A bolt inside a milling spindle pulls the tool holder into its taper and must also push it out again. A motor covers the spindle's top, so tools are changed from below.

Heights are from the spindle's front face, upward.

- Spindle bore: 18 mm in diameter from 98 to 130, then 25 up to 372, open at the top for assembly.
- A retaining ring in the bore has its underside at 361; its opening is 20.8.
- The seated holder's M16 thread starts at 93.4 and runs 32 down. Below it a 12 mm hole goes right through the holder.
- Some holders have no through hole; for those the motor is taken off.
- Pull: about 10 kN.
- 20 a year.

The bolt hangs on the step at 130 and is trapped under the ring at 361. Screwed in, it pulls the holder up; unscrewed, it rises 1 mm, meets the ring and pushes the holder out.

I turn both ends on bright, heat-treated 42CrMo4 bar of 24 mm, which runs in the 25 mm bore unmachined. The lower part is 16 mm from 70 to 130, with M16 thread up to 110, so 23 mm of thread engages. At 10 kN the thread's 157 mm² carries 64 MPa, and the shoulder about the same.

An 8 mm hexagon socket, 10 deep, is broached in each end. Its key passes the holder's 12 mm hole. The lower socket weakens only the last 12 mm of the thread, where just a part of the pull has arrived. The bolt runs up to 360, so the upper socket and the ring can be reached from the top once the motor is off.

The model, in CadQuery:

```python
"""Drawbolt."""

import math
import cadquery as cq

LEAD_IN = 0.5

DRAWBOLT_Z = 130
DRAWBOLT_TOP = 360
DRAWBOLT_D = 24
DRAWBOLT_THREAD, DRAWBOLT_KEY, DRAWBOLT_KEY_IN = (16, 2, 70, 110), 8, 10

thread_r, bottom = DRAWBOLT_THREAD[0] / 2, DRAWBOLT_THREAD[2]
r = DRAWBOLT_D / 2
key_corners = DRAWBOLT_KEY / math.cos(math.pi / 6)

bolt = (
    cq.Workplane("XZ")
    .polyline([
        (0, bottom),
        (thread_r - LEAD_IN, bottom),
        (thread_r, bottom + LEAD_IN),
        (thread_r, DRAWBOLT_Z),
        (r - LEAD_IN, DRAWBOLT_Z),
        (r, DRAWBOLT_Z + LEAD_IN),
        (r, DRAWBOLT_TOP - LEAD_IN),
        (r - LEAD_IN, DRAWBOLT_TOP),
        (0, DRAWBOLT_TOP),
    ])
    .close()
    .revolve(360, (0, 0), (0, 1))
)

# key sockets: a drilled hole, then the hexagon
for z in (bottom, DRAWBOLT_TOP):
    end = cq.Workplane("XY", origin=(0, 0, z))
    bolt = bolt.cut(end.circle(DRAWBOLT_KEY / 2).extrude(DRAWBOLT_KEY_IN + 2, both=True))
    bolt = bolt.cut(end.polygon(6, key_corners).extrude(DRAWBOLT_KEY_IN, both=True))

result = bolt
```
